This is the top of a rail carriage that carries a heavy robot arm; we need 400 a year. Measured from its centre, it lies on a welded frame of 40 mm wide bars with centrelines at x = ±590 and y = ±680 mm. The arm's four feet stand on pads of 130 by 340 mm, welded on top 475 mm from the centre on each side, and one foot can press with 40 kN at full stretch. The foot at −x is held by two M24 bolts from below, at x = −498, y = ±120. A valve bracket needs two M10 screws from above at y = 468, x = −660 and −520. Stay within 1.6 m by 1.6 m. The shop is wet and dusty, and people lean on the edges.

The worst foot stands 205 mm inside its bar. If only a strip as wide as the pad, 340 mm, carried the 40 kN across the 1,360 mm span, it would see 7.0 kN m. At 30 mm thickness that is 137 MPa; at 20 mm it would be 307, too near S355's yield of 345 at that thickness for a machine that also brakes hard.

The plate is 1,380 by 1,440 mm, so it covers the frame and reaches past the bars at −x, where the outer bracket screw needs ground. It is plasma-cut, since the outline is a plain rectangle with 10 mm corners and nothing locates on its edge. The two bolt holes are 26 mm, drilled in a jig. The M10 threads are blind, 20 mm deep. Both rims get a 0.5 mm ground chamfer for hands. Paint waits until the frame is welded.

The part in build123d (millimetres):

```python
"""Deck."""

import math
from dataclasses import dataclass
from build123d import *

EDGE = 0.5
DECK_L = 1380
DECK_W = 1440
DECK_T = 30
VALVE_AT = (-590, 420)
VALVE_FOOT = 80
ANCHOR_SIDE, ANCHOR_R = 120, 498
PITCH = {3: 0.5, 4: 0.7, 5: 0.8, 6: 1, 8: 1.25, 10: 1.5, 12: 1.75, 14: 1.5, 16: 2, 20: 2.5, 22: 1.5, 23: 1, 24: 3, 30: 2, 50: 1.5, 58: 2}  # 14, 22, 23, 30, 50 and 58 are fine threads
CLEAR = {3: 3.4, 4: 4.5, 5: 5.5, 6: 6.6, 8: 9, 10: 11, 12: 13.5, 16: 17.5, 20: 22, 24: 26}


def grid(w, h):
    return [(-w / 2, -h / 2), (w / 2, -h / 2), (w / 2, h / 2), (-w / 2, h / 2)]


def oblong(w, h, r=0, at=(0, 0)):
    return [(at[0] + x, at[1] + y, r) for x, y in grid(w, h)]


def facing(way, level, u=0, v=0):
    """A plane that looks along way ("+Y"), at that level. Its points are (x, z) on "-Y", (-x, z) on "+Y", (y, z) on "+X", (-y, z) on "-X", (x, y) on "+Z", (x, -y) on "-Z"; u and v shift it in the piece's own two other axes."""
    origin = {"X": (level, u, v), "Y": (u, level, v), "Z": (u, v, level)}[way[1]]
    across = {"+X": (0, 1, 0), "-X": (0, -1, 0), "+Y": (-1, 0, 0), "-Y": (1, 0, 0), "+Z": (1, 0, 0), "-Z": (1, 0, 0)}[way]
    return Plane(origin, across, [int(way[0] + "1") * (axis == way[1]) for axis in "XYZ"])


def corners(points):
    """Each corner (x, y) or (x, y, radius) of a closed outline as the start, middle and end of its arc, and the radius (negative where it turns right)."""
    out = []
    for before, here, after in zip(points[-1:] + points[:-1], points, points[1:] + points[:1]):
        p, r = Vector(*here[:2]), here[2] if len(here) > 2 else 0
        a, b = (Vector(*before[:2]) - p).normalized(), (Vector(*after[:2]) - p).normalized()
        half = math.radians(a.get_angle(b)) / 2
        run = r / math.tan(half)
        out.append((p + a * run, p + (a + b).normalized() * (r / math.sin(half) - r), p + b * run, math.copysign(r, b.cross(a).Z)) if r else (p, p, p, 0))
    return out


def chamfered(points):
    """The outline with two plain corners in place of each chamfered one."""
    out = []
    for before, here, after in zip(points[-1:] + points[:-1], points, points[1:] + points[:1]):
        p, size = Vector(*here[:2]), -sum(here[2:])
        out += [tuple(p + (Vector(*q[:2]) - p).normalized() * size)[:2] for q in (before, after)] if size > 0 else [here]
    return out


def leftward(points):
    return points if sum(a[0] * b[1] - a[1] * b[0] for a, b in zip(points, points[1:] + points[:1])) > 0 else points[::-1]


def outline(points, plane=Plane.XY):
    """A face on the plane through corners with their radii."""
    points = leftward(chamfered(points))
    turns, edges = corners(points), []
    for (start, middle, end, r), following, p, q in zip(turns, turns[1:] + turns[:1], points, points[1:] + points[:1]):
        assert (following[0] - end).dot(Vector(q[0] - p[0], q[1] - p[1])) > -1e-4, f"the radii at {p} and {q} overlap"
        if r:
            edges.append(Edge.make_three_point_arc(start, middle, end))
        if (following[0] - end).length > 1e-6:
            edges.append(Edge.make_line(end, following[0]))
    return plane.from_local_coords(Face(Wire(edges)))


def section(points, plane=Plane.XY):
    """Half of a round body's section, as radius and height over the plane."""
    return outline(points, Plane(plane.origin, plane.x_dir, -plane.y_dir))


@dataclass
class Holes:
    """Holes from the plane down to depth: of diameter d, or tapped. face: a spot face or counterbore of that diameter, from high down to the plane."""
    plane: Plane
    spots: list
    depth: float
    d: float = 0
    tap: int = 0
    through: bool = False
    ream: bool = False
    face: float = 0
    high: float = 0
    pointed: bool = False

    @property
    def drill(self):
        return round(self.tap - PITCH[self.tap] + 0.01, 1) if self.tap else self.d

    @property
    def drilled(self):
        return self.depth + (math.ceil(2 * PITCH[self.tap]) if self.tap and not self.through else 0)

    def room(self):
        r, core, point = (self.tap or self.d) / 2, self.drill / 2, [(0, -self.depth)]
        if (self.d > 25 or self.pointed) and not self.through:  # the drill leaves its point
            point = [(r - 0.2, -self.depth), (0, -self.depth - 0.6 * (r - 0.2))]
        mouth = [(0, self.high), (self.face / 2, self.high), (self.face / 2, 0), (r, 0)] if self.face else [(0, self.high), (r, self.high)]
        floor = [(r, -self.depth), (core, -self.depth), (core, -self.drilled), (0, -self.drilled)] if self.drilled > self.depth else [(r, -self.depth), *point]
        tool = Solid.revolve(section(mouth + floor), 360, Axis.Z)
        return [tool.moved(place) for place in self.places()]

    def places(self, lift=0):
        """Where screws stand in these holes."""
        return [self.plane.location * Pos(x, y, lift) for x, y in self.spots]

    def threads(self):
        return [{"male": False, "d": self.tap, "pitch": PITCH[self.tap], "from": list(p.position), "to": list((p * Pos(0, 0, -self.depth)).position)} for p in self.places()]


def clear(plane, spots, size, depth, **more):
    """Clearance holes for screws of that size, right through."""
    return Holes(plane, spots, depth, CLEAR[size], through=True, **more)


def machine(cuts):
    """Takes the features' rooms out of the piece: faces and bores first, then holes."""
    for holes in (False, True):
        if rooms := [room for feature in cuts if isinstance(feature, Holes) == holes for room in feature.room()]:
            add(rooms, mode=Mode.SUBTRACT)


ANCHOR_SPOTS = [tuple(Vector(ANCHOR_R, side).rotate(Axis.Z, a))[:2] for a in (0, 90, 270, 180) for side in (-ANCHOR_SIDE, ANCHOR_SIDE)]
REAR_ANCHORS = Holes(facing("-Z", 0), ANCHOR_SPOTS[6:], 50, tap=24)  # the threads in the arm's foot at -x; the deck only takes their places, for its bolt holes
DECK_PLAN = oblong(DECK_L, DECK_W, 10)
VALVE_FOOT_SPOTS = [(x, VALVE_FOOT / 2 + 8) for x in (-70, 70)]
DECK_BOLTS = clear(facing("-Z", 0), REAR_ANCHORS.spots, 24, DECK_T)
DECK_CUTS = [Holes(facing("+Z", DECK_T, *VALVE_AT), VALVE_FOOT_SPOTS, 20, tap=10), DECK_BOLTS]

with BuildPart() as deck:
    extrude(outline(DECK_PLAN), DECK_T)
    chamfer(deck.edges().filter_by(Plane.XY), EDGE)
    machine(DECK_CUTS)

result = deck.part
```
